- Carries an encoder board behind a motor brake, and keeps the brake's dust from the sensor on the board's far side.
- Datum: the brake's rear plate and the shaft axis. The plate has M2.5 threads at radius 21.25 mm, at 30, 150 and 270 degrees; the screws are 12 mm long.
- A square hub, 24 mm over its corners, turns up to 5.7 mm above the plate. The shaft beyond it is 6.98 mm.
- The board is 49 mm across and 1.6 thick, with a 10 mm bore. It lies 13.6 mm above the plate and takes three 2.2 mm tapping screws at radius 19.5 mm, at 90, 210 and 330 degrees. They also hold a closed hood over the sensor. The board must be centred on the shaft, though the plate's threads are not exact.
- A coil socket, 8 x 7.4 x 4.6 mm, sits at 0 degrees, with its back 14.8 mm from the axis and its middle 5.7 mm above the plate. Its plug, 5 mm wide, goes in from outside.
- The cover leaves 50 mm across.
- About 76 °C at worst; 5,000 a year.

This one piece has to be a stand, a dust wall and a socket holder, so I mould it in PBT-GF30, which stays stiff at 76 °C.

A deck 49 mm across and 1.6 thick stands on three 8 mm legs and clears the hub by 2.3 mm. The leg holes narrow to 3.2 mm at the foot, so the base can shift 0.35 mm each way while a gauge on the shaft centres it. A 9.9 mm spigot then centres the board.

Three posts and a central sleeve, all 4 mm high, carry the board and leave room for the leg screws' heads. Deck, sleeve and spigot surround the shaft over 7.2 mm of length, with a gap that widens from 0.31 mm at the deck to 0.39 at the spigot's end: dust must pass that to reach the sensor. Dust can also pass the deck's rim, 0.5 mm from the cover, but there the board's hood keeps it from the sensor.

Walls 3 mm deep under the deck hold the socket sideways, and glue keeps it from dropping out. The outer wall is open 5.6 mm for the plug, and its remaining shoulders take the pull when the plug comes out.

The part in build123d (millimetres):

```python
"""Encoder base. Deck, sleeve, board and the board's hood shut the brake's dust out from the sensor, but for a long, narrow gap round the shaft.
A gauge on the shaft centres the spigot, and the spigot centres the board."""

import math
from build123d import *

LEAD_IN = 0.3
DRIVE_BORE = 7
LEG_TURN = 30
POST_TURN = 90
COIL_SOCKET = (8, 7.4, 4.6)
COIL_SOCKET_X = 14.8
COIL_PLUG = (13.8, 5, 3)
DECK_D, DECK_T, LEG_R, LEG_D, LEG_LEN = 49, 1.6, 21.25, 6, 8
LEG_HOLE = 3.4  # lets the base shift 0.35 each way under its screws
SLEEVE_D, SLEEVE_GAP, BOARD_PLAY, HOLDER_T, HOLDER_H = 11.5, 0.3, 0.1, 1, 3
POST_R, POST_D, POST_H, POST_HOLE = 19.5, 5, 4, 1.75
BOARD_BORE = 10
BOARD_T = 1.6
BOTTOM = (Align.CENTER, Align.CENTER, Align.MIN)


def polar(r, angle):
    return r * math.cos(math.radians(angle)), r * math.sin(math.radians(angle))


def ring_of(r, count, start=0):
    return [polar(r, start + 360 * k / count) for k in range(count)]


LEGS = ring_of(LEG_R, 3, LEG_TURN)
POSTS = ring_of(POST_R, 3, POST_TURN)


def level(z):
    return Plane.XY.offset(z)


def rims(part, z, d):
    """The round edges of diameter d at height z."""
    return [e for e in part.edges().filter_by(GeomType.CIRCLE) if abs(e.radius - d / 2) < 1e-3 and abs(e.center().Z - z) < 1e-3]


deck, spigot = LEG_LEN + DECK_T, BOARD_BORE - BOARD_PLAY
length, width, _ = COIL_SOCKET
with BuildPart() as base:
    with BuildSketch(level(LEG_LEN)):
        Circle(DECK_D / 2)
    extrude(amount=DECK_T)
    with BuildSketch(level(LEG_LEN)):
        with Locations(*LEGS):
            Circle(LEG_D / 2)
    extrude(amount=-LEG_LEN, taper=1)
    with BuildSketch(level(LEG_LEN)):  # holds the coil's socket against its plug's push and pull
        with Locations((COIL_SOCKET_X + length / 2, 0)):
            Rectangle(length + 2 * HOLDER_T, width + 2 * HOLDER_T + 0.1)
            Rectangle(length + 0.1, width + 0.1, mode=Mode.SUBTRACT)
            Rectangle(length, COIL_PLUG[1] + 0.6, align=(Align.MIN, Align.CENTER), mode=Mode.SUBTRACT)
    extrude(amount=-HOLDER_H)
    with BuildSketch(level(deck)):
        Circle(SLEEVE_D / 2)
        with Locations(*POSTS):
            Circle(POST_D / 2)
    extrude(amount=POST_H, taper=1)
    with Locations(level(deck + POST_H)):
        Cylinder(spigot / 2, BOARD_T, align=BOTTOM)
    chamfer(rims(base.part, deck + POST_H + BOARD_T, spigot), LEAD_IN)
    with BuildSketch(level(LEG_LEN)):
        Circle(DRIVE_BORE / 2 + SLEEVE_GAP)
    extrude(amount=DECK_T + POST_H + BOARD_T, taper=-0.6, mode=Mode.SUBTRACT)
    with BuildSketch(level(deck)):
        with Locations(*LEGS):
            Circle(LEG_HOLE / 2)
    extrude(amount=-deck, taper=0.6, mode=Mode.SUBTRACT)
    with Locations(level(deck + POST_H)), Locations(*POSTS):
        Hole(POST_HOLE / 2, POST_H + DECK_T)

result = base.part
```
